Design the hollow hub at the undriven end of a robot's main track. The track turns it, and it passes the drive on to a flipper track.
- Datum: inner side of the inboard bearing; distances run outward.
- Two 6008 bearings (40 × 68 × 15) at 0–15 and 23–38, fitted from the inner end. A rib of their housing stands between the outer rings.
- A 45 × 68 × 7 lip seal sits in the same housing at 39–46, and runs on the hub.
- Three wheel halves with 40 mm bores at 47–63, 112–128 and 128–144, slid on from the outer end, with a loose spacer ring over the hub between the first two. Each is driven by two opposite keys, 8 × 7.
- A 25 mm shaft passes through and swings independently. It is carried near the outer end by a 28 × 20 bush behind a 32 × 4 seal.
- A thrust washer bears on the outer end at 149.3.
- Loads: 80 N m torque; 700 N radial at 136.
- Mud and water outside. Low mass matters.
- Quantity: 200 a year.

A shaft must pass inside while wheels and bearings sit outside, so this is a tube: 40 mm outside, 26 mm bore, 155 mm long. It is turned from 7075 in two chuckings, which saves mass over steel.

A 45 mm collar between 38 and 47 mm separates the two sides, and the housing's lip seal runs on its anodised surface. Bearings come against it from within, wheels from without, and a circlip groove closes each stack. The bearing seats are 40.01 mm for a press fit; the rest is 39.96 mm, so that parts slide.

The bush and seal seats are bored into the outer end, closest to the flipper's load. Paired keyways 4 mm deep leave 2 mm of wall over the bush. Counting only that 32/28 mm ring, 80 N m gives 30 MPa in shear. The radial load bends the tube by 700 × 98 = 69 N m beside the outboard bearing, which is 13 MPa.

The part in FreeCAD (millimetres):

```python
"""Idler hub. z runs outward from the robot's middle; the brief's datum lies at z = 114."""

from math import hypot
import FreeCAD as App
import Part
from FreeCAD import Vector

LEAD_IN = 0.5
SLIP = 0.04  # taken off a shaft that slides or runs in its bore
K5 = 0.01
HUB_SHIFT = 3
HUB_FACE = 13
MAIN_T = 201.5
MAIN_W = 76
FLIPPER_T = 270.5
FLIPPER_W = 52
HUB_D = 40
HUB_BORE = 26
HUB_COLLAR = 45
HUB_END = 263.3
BUSH_D = 28
BUSH_L = 20
SHAFT_SEAL = (32, 4)
HUB_START = 108
HUB_BEARING, HUB_BEARING_T = (40, 68, 15), (114, 137)  # 6008
WHEEL_A, WHEEL_B = MAIN_T - MAIN_W / 2 + 0.5, MAIN_T + MAIN_W / 2 - 0.5  # toothed faces of the wheel halves
WHEEL_C = FLIPPER_T - FLIPPER_W / 2 + 0.5
HUB_CLIP = 1.75
HUB_CLIP_T = (HUB_BEARING_T[0] - HUB_CLIP, WHEEL_C + HUB_FACE)
HUB_KEYS = ((WHEEL_A + 8.5, 22), (WHEEL_B, 36))


def profile(*corners):
    """The half section of a turned shape from its corners: (diameter, z) or (diameter, z, chamfer)."""
    points = []
    for k, (d, z, *cut) in enumerate(corners):
        for other in (corners[k - 1], corners[(k + 1) % len(corners)]) if cut else ():
            run = hypot((other[0] - d) / 2, other[1] - z)
            points.append(Vector(d / 2 + cut[0] * (other[0] - d) / 2 / run, 0, z + cut[0] * (other[1] - z) / run))
        points += [] if cut else [Vector(d / 2, 0, z)]
    return Part.Face(Part.makePolygon(points + points[:1]))


def turned(*corners):
    return profile(*corners).revolve(Vector(0, 0, 0), Vector(0, 0, 1), 360)


def groove(d, root, z0, z1):
    return turned((root, z0), (d + 2, z0), (d + 2, z1), (root, z1))


def key_seat(d, z, length, width, depth, side=1):
    """A round-ended keyway in the +x or -x side of a shaft."""
    x, r = side * (d / 2 - depth), width / 2
    low, high = z - length / 2 + r, z + length / 2 - r
    wire = Part.Wire([
        Part.LineSegment(Vector(x, -r, low), Vector(x, -r, high)).toShape(),
        Part.Arc(Vector(x, -r, high), Vector(x, 0, high + r), Vector(x, r, high)).toShape(),
        Part.LineSegment(Vector(x, r, high), Vector(x, r, low)).toShape(),
        Part.Arc(Vector(x, r, low), Vector(x, 0, low - r), Vector(x, -r, low)).toShape(),
    ])
    return Part.Face(wire).extrude(Vector(side * (depth + 1), 0, 0))


start, end, collar = HUB_START, HUB_END, (HUB_BEARING_T[1] + HUB_BEARING[2], WHEEL_A - HUB_SHIFT)
loose, tight, (seal, seal_w) = HUB_D - SLIP, HUB_D + K5, SHAFT_SEAL  # under the wheels, and under the bearings
hub = turned((HUB_BORE, start, 1), (loose, start, 1), (loose, HUB_CLIP_T[0] - 2), (tight, HUB_CLIP_T[0] - 1), (tight, collar[0]), (HUB_COLLAR, collar[0], LEAD_IN), (HUB_COLLAR, collar[1], LEAD_IN),
             (loose, collar[1]), (loose, end, 1), (seal, end, LEAD_IN), (seal, end - seal_w), (BUSH_D, end - seal_w, LEAD_IN), (BUSH_D, end - seal_w - BUSH_L), (HUB_BORE, end - seal_w - BUSH_L))
for t in HUB_CLIP_T:
    hub = hub.cut(groove(HUB_D, 37.5, t - 0.05, t + HUB_CLIP + 0.05))
for side in (-1, 1):
    for t, length in HUB_KEYS:
        hub = hub.cut(key_seat(HUB_D, t, length - 0.02, 8 - 0.02, 4, side))  # P9

result = hub.removeSplitter()
Part.show(result)
```
